Needed: the last intermediate gear of a servo, 100,000 a year. It takes drive from a small pinion and passes it to the output wheel on the opposite side. Heights in mm from its lower face.

- It turns freely on a fixed hardened pin, ø1.5, between thrust faces at −0.12 and 8.22.
- Driving pinion: 9 teeth, module 0.4, 20°, shift +0.4, centres 9.0, height 4.0 to 8.1. Reduction 4 : 1.
- Output wheel: 26 teeth, module 0.6, 25°, shift −0.3, centres 11.1, height −0.2 to 4.0.
- Above the output wheel a shaft collar of radius 3.45 stands on the same axis.
- Tooth forces at stall: 23 N from the pinion, 47 N at the output wheel.
- Speed: about 160 rpm, greased.

Two tooth sets at different heights make this a stepped gear, moulded in one piece so that no joint carries the torque. With 47 N on the lower teeth I choose PA6-GF30, which is stronger than acetal.

The centres and ratios settle the teeth. The lower pinion has 11 teeth at module 0.6, is 8.16 mm across and 4.4 mm long. The upper wheel has 36 teeth at module 0.4, is 14.88 mm across and 3.7 mm thick. It starts 0.4 mm above the output wheel and clears the collar by 0.2 mm.

The wheel is hollowed from above to a 1.5 mm web, which avoids a thick lump that would sink and pull the teeth out of round. The bore is 1.53 mm and runs the full 8.1 mm, so the gear stays upright although its two loads act at different heights. Three gate dimples lie 0.4 mm below the top face, clear of the thrust surface round the bore.

The model, in CadQuery:

```python
"""Third gear."""

import math
import cadquery as cq

MESH_3 = (0.4, 9, 36, 0.4, 20, 0.03)
MESH_4 = (0.6, 11, 26, 0.3, 25, 0.02)
FIT = 0.03
PASSING = 0.4
LEAD_IN = 0.3
BLEND = 0.4
WEB_T = 1.5
FIRST_Z, OUTPUT_Z = 23.8, 27.1
FIRST_FACE, SECOND_FACE, THIRD_FACE, OUTPUT_FACE = 1, 1.7, 3.7, 4.2
SECOND_Z = FIRST_Z + FIRST_FACE + PASSING
THIRD_Z = SECOND_Z + SECOND_FACE + PASSING
THIRD_PINION = OUTPUT_Z + OUTPUT_FACE + PASSING - THIRD_Z
GEAR_TOP = THIRD_Z + THIRD_PINION + THIRD_FACE
THIRD_H = GEAR_TOP - THIRD_Z
CENTRE_PIN_D = 1.5
THIRD_HUB_D = 6.8
THIRD_GATES = (2.4, 0.4)
DIMPLE_D = 1.5


def tip_radius(mesh, wheel=True):
    module, pinion, teeth, shift = mesh[:4]
    return module * (teeth / 2 + 1 - shift if wheel else pinion / 2 + 1 + shift)


def rim_radius(mesh):
    """Inside of a wheel's rim, which is 1.2 tooth depths thick."""
    return tip_radius(mesh) - 2.2 * 2.25 * mesh[0]


def polar(radius, angle):
    return radius * math.cos(angle), radius * math.sin(angle)


def gear_outline(mesh, wheel, toward, z=0):
    """Involute teeth. A pinion points a tooth at its mate, a wheel a gap."""
    module, count, shift = mesh[0], mesh[2 if wheel else 1], -mesh[3] if wheel else mesh[3]
    alpha, pitch = math.radians(mesh[4]), 2 * math.pi / count
    tip, base = tip_radius(mesh, wheel), module * count / 2 * math.cos(alpha)
    root = tip - 2.25 * module
    thickness = math.pi / 2 + 2 * shift * math.tan(alpha) - mesh[5] / module * wheel

    def half(radius):
        roll = math.acos(min(base / radius, 1))
        return thickness / count + math.tan(alpha) - alpha - math.tan(roll) + roll

    def sag(radius):
        """Depth of the round that spans the gap at this radius, tangent to both flanks."""
        gap = pitch / 2 - half(radius)
        slope = gap + math.acos(min(base / radius, 1))
        return radius * (1 - math.cos(gap) + math.sin(gap) * (1 - math.sin(slope)) / math.cos(slope))

    foot = root
    for _ in range(12):  # where the full round of the root meets the flank
        foot = root + sag(foot)
    start = max(foot, base)
    radii = [start + (tip - start) * share for share in (0, 0.1, 0.3, 0.6, 1)]
    middle = math.radians(toward) + pitch * wheel / 2
    outline = cq.Workplane("XY", origin=(0, 0, z)).moveTo(*polar(foot, middle - half(foot)))
    for k in range(count):
        tooth = middle + k * pitch
        if foot < start:
            outline = outline.lineTo(*polar(start, tooth - half(start)))
        outline = (
            outline
            .spline([polar(r, tooth - half(r)) for r in radii[1:]], includeCurrent=True)
            .threePointArc(polar(tip, tooth), polar(tip, tooth + half(tip)))
            .spline([polar(r, tooth + half(r)) for r in radii[-2::-1]], includeCurrent=True)
        )
        if foot < start:
            outline = outline.lineTo(*polar(foot, tooth + half(foot)))
        outline = outline.threePointArc(
            polar(root, tooth + pitch / 2), polar(foot, tooth + pitch - half(foot))
        )
    return outline.close()


def running_bore(diameter, start, end):
    """A gear's bore, with a lead-in at the end that meets its pin first."""
    radius = diameter / 2
    return (
        cq.Workplane("XZ")
        .polyline([(0, start), (radius + LEAD_IN, start), (radius, start + LEAD_IN), (radius, end), (0, end)])
        .close()
        .revolve(360, (0, 0, 0), (0, 1, 0))
    )


def gate_dimples(z, radius, depth):
    dimple = cq.Solid.makeCone(
        DIMPLE_D / 2, DIMPLE_D / 2 - depth / 2, depth, cq.Vector(0, 0, 0), cq.Vector(0, 0, -1)
    )
    return (
        cq.Workplane("XY", origin=(0, 0, z))
        .polarArray(radius, 90, 360, 3)
        .eachpoint(lambda loc: dimple.moved(loc), useLocalCoordinates=True)
    )


def make_third_gear():
    pinion = gear_outline(MESH_4, False, 90).extrude(THIRD_PINION)
    wheel = gear_outline(MESH_3, True, 270, THIRD_PINION).extrude(THIRD_FACE)
    recess = (
        cq.Workplane("XY", origin=(0, 0, THIRD_PINION + WEB_T))
        .circle(rim_radius(MESH_3))
        .circle(THIRD_HUB_D / 2)
        .extrude(THIRD_FACE - WEB_T)
        .faces("<Z")
        .edges()
        .fillet(BLEND)
    )
    return (
        pinion.union(wheel)
        .cut(recess)
        .cut(running_bore(CENTRE_PIN_D + FIT, 0, THIRD_H))
        .cut(gate_dimples(THIRD_H, *THIRD_GATES))
    )


result = make_third_gear()
```
